A small motor spins a robot's laser head through a round belt, 2 mm thick, and this part drives the belt from the end of the motor's knurled shaft. From the motor's mounting face, the 2 mm shaft ends at 8 mm, the belt's centre line runs at 6.5 mm, and two screw heads, 4 mm across and 8.5 mm either side of the shaft, reach up to 3.6 mm; above, there is room to 12 mm. The head's belt wheel has a pitch radius of 27 mm and turns at 300 rpm, for which the motor should run near 1,350 rpm; a stuck head asks up to 0.01 N m at the head. Slip on the shaft would stop the robot from navigating. 200,000 a year.

The speeds ask for 4.5:1, so the pitch radius is 27 / 4.5 = 6 mm. A stuck head then loads the shaft with 0.01 / 4.5 = 0.0022 N m, and the belt with 0.37 N.

That is little, and the shaft's knurl carries it: the bore is 1.95 mm, pressed on over 4 mm of shaft. The groove would need slides in a mould. Free-cutting brass turns quickly instead, and bore, groove and faces are cut in one chucking, so they run true to each other.

The groove is 2.2 mm wide with its floor at 5 mm radius, which puts the belt's centre at 6. Its flanges reach 6.4 mm radius, past the belt's middle, so the belt can't climb out easily, yet they pass inside the screw heads, which begin at 6.5. The pulley starts 4 mm above the motor's face, 0.4 mm over those heads, and is 5 mm long.

The model, in build123d:

```python
"""Lidar pulley. z is the height above the floor that the robot stands on; the motor's mounting face lies at z = 62."""

from build123d import *

BELT_Z = 68.5
BELT_D = 2
PULLEY_PITCH_R = 6
PULLEY_R = 6.4
PULLEY_Z = (66, 71)
PULLEY_BORE, PULLEY_GROOVE = 1.95, 2.2

with BuildPart() as pulley:
    with BuildSketch(Plane.XZ):
        with Locations((PULLEY_BORE / 2, PULLEY_Z[0])):
            Rectangle(PULLEY_R - PULLEY_BORE / 2, PULLEY_Z[1] - PULLEY_Z[0], align=Align.MIN)
        with Locations((PULLEY_PITCH_R, BELT_Z)):
            Rectangle(BELT_D, PULLEY_GROOVE, mode=Mode.SUBTRACT)
    revolve(axis=Axis.Z)

result = pulley.part
```
